The rotor of a small three-way valve joins a lower port either to the right-hand or to the left-hand one, by a quarter turn. It carries dilute acid at up to 3 bar, and neither metal nor rubber may touch the liquid.

Measure z from the floor of the aluminium housing's bore. The PCTFE liner stands on it and is open at that end. The liner's bore is 8 across up to z 3, then a conical seat opens to 10.5 at z 13, and beyond that the bore is 12.5. The three ports are 1.5 across, at z 8, a quarter turn apart.

A stem bears on the rotor's large end at z 16 and turns it by four 2 mm pins that stand out 4 mm, on a radius of 3.3, at 45, 135, 225 and 295 degrees from the right-hand port by way of the lower one, when the rotor joins these two. A spring pushes the stem with 36 N when new and 23 N after it has followed 2.5 mm of wear. Turning takes about 0.13 N m, and up to 0.5 N m when the seat has stuck. One per valve, 1,000 valves a year.

The liquid rules out metal, so I turn the rotor from PTFE, which also slides on its seat without grease. Its cone continues the seat's taper of 1 in 4 from z 3 to z 16, where it is 11.25 across. There is no head to catch on the liner. The cone can sink 2.5 mm and still keep 0.5 at both ends, and that takes up 0.31 of wear on the radius.

The passage is an elbow of 1.5 bore. Its mouths are slots, 2 wide and 4 long, centred at z 9. A new rotor covers the ports with one end of each slot and a worn rotor with the other, so the way stays almost fully open.

The pin holes are 2.15 across and 4.2 deep. The play lets the cone centre itself in its seat. At 0.5 N m each pin pushes with 38 N, about 4.7 MPa on the PTFE, which it bears for a moment. The uneven fourth pin lets the rotor fit one way only.

The part in build123d (millimetres):

```python
"""Valve rotor, as it joins the lower port to the right-hand one.

z = 0 is the floor of the housing's bore, +x points right and +y (AFT) points down.
"""

from math import cos, radians, sin
from build123d import *

UP = (0, 0, 1)
DOWN = (0, 0, -1)
RIGHT = (1, 0, 0)
AFT = (0, 1, 0)
STANDING = (Align.CENTER, Align.CENTER, Align.MIN)
AXIS_Y = -15
PASSAGE = 1.5
LINER_D = 16
LINER_FRONT = -23
SEAT_FROM = 3
SEAT_TO = 13
SEAT_SMALL = 8
SEAT_TAPER = 1 / 4
TAKE_UP, ROTOR_SPARE = 2.5, 0.5  # the rotor may sink by 2.5, which is 0.31 of wear and creep on the radius; 0.5 is then left at both ends
PIN_D, PIN_L, PIN_R, PIN_ANGLES = 2, 6, 3.3, (45, 135, 225, 295)  # unevenly spaced, so that the rotor fits one way only
STEM_FLANGE = 2


def half_section(points):
    """A closed half section from (diameter, z) corners; a third number is the radius of the arc that ends there."""
    with BuildSketch(Plane.XZ) as section:
        with BuildLine():
            for a, b in zip(points, [*points[1:], points[0]]):
                ends = (a[0] / 2, a[1]), (b[0] / 2, b[1])
                if len(b) > 2:
                    RadiusArc(*ends, b[2])
                else:
                    Line(*ends)
        make_face()
    return section.sketch


def drill(points, way, d, depth, lead_in=0):
    with Locations(*[Plane(p, z_dir=way) for p in points]):
        Cylinder(d / 2, depth, align=STANDING, mode=Mode.SUBTRACT)
        if lead_in:
            Cone(d / 2 + lead_in, d / 2, lead_in, align=STANDING, mode=Mode.SUBTRACT)


def solid_round(profile):
    return half_section([(0, profile[0][1]), *profile, (0, profile[-1][1])])


ROTOR_L = SEAT_TO + TAKE_UP + ROTOR_SPARE
PASSAGE_Z = AXIS_Y - LINER_FRONT


def cone_d(z):
    return SEAT_SMALL + SEAT_TAPER * (z - SEAT_FROM)


ROTOR_PROFILE = [(SEAT_SMALL - 0.5, SEAT_FROM), (cone_d(SEAT_FROM + 0.3), SEAT_FROM + 0.3), (cone_d(ROTOR_L), ROTOR_L)]
MOUTH_W, MOUTH_L, MOUTH_FLOOR, MOUTH_Z = 2, 4, 3.2, PASSAGE_Z + 1  # the mouths are oblong, so that the ports stay open as the rotor sinks
PINS, PIN_HOLE = [(PIN_R * cos(radians(a)), PIN_R * sin(radians(a))) for a in PIN_ANGLES], (PIN_D + 0.15, PIN_L - STEM_FLANGE + 0.2)  # the play lets the cone centre itself


def elbow_passage(a, b, d=PASSAGE, z=PASSAGE_Z):
    for way in (a, b):
        drill([Vector(0, 0, z) - Vector(way) * d / 2], way, d, LINER_D)


with BuildPart() as rotor:
    revolve(solid_round(ROTOR_PROFILE), Axis.Z)
    elbow_passage(RIGHT, AFT, PASSAGE, MOUTH_Z)
    for way in (RIGHT, AFT):
        with BuildSketch(Plane(Vector(way) * MOUTH_FLOOR + (0, 0, MOUTH_Z), UP, way)):
            SlotOverall(MOUTH_L, MOUTH_W)
        extrude(amount=SEAT_SMALL, mode=Mode.SUBTRACT)
    drill([(*p, ROTOR_L) for p in PINS], DOWN, *PIN_HOLE)

result = rotor.part
```
